After winding, each of the stator's twelve slots still has an open mouth, and two coils of different phases face each other across a 3 mm lane. One piece per slot should shut the mouth and part the phases. It goes in lengthwise and is then varnished with the winding.

All distances are from the motor's axis. Along each neighbouring tooth, the slot's liner offers a lip whose inner face is at 40.0 mm; the wire starts at 40.55 mm. The lip ends 9.0 mm from the tooth's centre line and is 0.5 mm thick. The two teeth stand 30 degrees apart. Along the slot's middle line, the liner's floor is at 54.1 mm.

The core is 90 mm long, the liners stand out 2.5 mm at each end, and the coils turn over bridges 4.5 mm high. We want at least 3 mm of creepage from wire to tooth tip, class F, for 144,000 slots a year.

A flat strip would shut the mouth but leave the two phases facing each other, so the section is a T. The profile is drawn in a glass-reinforced polyester (PET) grade of class F and cut to length.

The head is 0.5 mm thick and fits the 0.55 mm between lip and wire. It is bent along its middle, so that each half lies flat on its own lip, square to its tooth. It laps each lip by 2.7 mm. With the lip's 0.5 mm edge, the path from wire to tooth tip is 3.2 mm.

The stem is also 0.5 mm thick. It stands in the middle of the lane and ends 0.05 mm short of the liner's floor, so the wires of one phase can't stray over to the other.

At 99 mm long, the wedge ends level with the bridges and runs 2 mm past the liner at each end.

The part in CadQuery (millimetres):

```python
"""Slot wedge. Its head laps both lips of the liner and shuts the mouth; its stem stands between the two phases."""

import math
import cadquery as cq

SLOTS = 12
LAMINATION_T, LAMINATIONS = 0.5, 180
STACK_L = LAMINATION_T * LAMINATIONS
TOOTH_W = 10.5
SHOE_AT = 39.5
SLOT_FLOOR = 54.6
LINER_T = 0.5
LINER_LIP = 3.75
WEDGE_T, WEDGE_LAP, WEDGE_R = 0.5, 2.7, 0.3  # lap and liner give 3.2 of creepage from the coil to the tooth's tip
BRIDGE_H = 4.5
COIL_PLAY = 0.05


def tan(degrees):
    return math.tan(math.radians(degrees))


def turned(point, degrees):
    c, s = math.cos(math.radians(degrees)), math.sin(math.radians(degrees))
    return (point[0] * c - point[1] * s, point[0] * s + point[1] * c)


HALF_SLOT = 180 / SLOTS


def both_sides(side):
    """Corners beside the tooth on x, and their mirror images beside the next tooth."""
    return [*side, *[turned((x, -y), 2 * HALF_SLOT) for x, y in reversed(side)]]


def in_slot(along, aside):
    """A point by its distance along the slot's middle line, and from that line toward the tooth on x."""
    return turned((along, -aside), HALF_SLOT)


def beside_lane(x, aside):
    """The y at which a line beside the slot's middle line passes x."""
    return x * tan(HALF_SLOT) - aside / math.cos(math.radians(HALF_SLOT))


WEDGE_L = STACK_L + 2 * BRIDGE_H

under, tip = SHOE_AT + LINER_T, TOOTH_W / 2 + LINER_LIP - WEDGE_LAP
over = under + WEDGE_T
root = (over, beside_lane(over, WEDGE_T / 2))
side = [(under, tip), (over, tip), root, in_slot(SLOT_FLOOR - LINER_T - COIL_PLAY, WEDGE_T / 2)]

# The stem's two inner corners with the head are rounded
near_root, far_root = [cq.selectors.NearestToPointSelector((x, y, WEDGE_L / 2)) for x, y in both_sides([root])]

wedge = (
    cq.Workplane("XY")
    .polyline([(under, beside_lane(under, 0)), *both_sides(side)])
    .close()
    .extrude(WEDGE_L)
    .edges(near_root + far_root)
    .fillet(WEDGE_R)
)

result = wedge
```
